An infrared rangefinder looks down through a drone's belly. It needs a window that passes its beam and keeps grit and fingers out.

Datum: centre of the ledge on which the window lies; outward is down. The recess is 23.1 x 8.7 mm with rounded ends, and 1.3 mm deep from the ledge to the tips of the fins around it. The hole inside the ledge is 21 x 6.6 mm. The rangefinder's face, 14 x 5 mm, lies 0.8 mm behind the ledge, with sender and receiver either side of the centre.

The window must not stand out beyond the fins. One per aircraft, 100,000 a year; the landing light's window is ordered separately.

Infrared must pass while the electronics stay hidden, so the material is a black polycarbonate that is clear to infrared. It also takes knocks that would chip glass.

The window is a flat moulding, 23 x 8.6 mm, with 0.05 mm of play all round. At 1.2 mm thick it stays 0.1 mm inside the fin tips. About 1 mm of its rim lies on the ledge, for bonding.

The gate is in the middle of the inner face. Its vestige then lies over the hole and cannot lift the window off its seat. A groove 0.8 mm wide and 0.15 mm deep crosses the outer face between sender and receiver.

The model, in CadQuery:

```python
"""Belly window. The origin is the centre of its outer face; z points up, and the face at z = 1.2 lies on the ledge."""

import cadquery as cq

BELLY_WINDOW = (23, 8.6)


def make_belly_window():
    w, h = BELLY_WINDOW
    window = (
        cq.Workplane("XY")
        .box(w, h, 1.2, centered=(True, True, False))
        .edges("|Z")
        .fillet(0.48 * h)
    )
    groove = cq.Workplane("XY", origin=(0, 0, -1)).rect(0.8, 12).extrude(1.15)
    return window.cut(groove)  # between sender and receiver


result = make_belly_window()
```
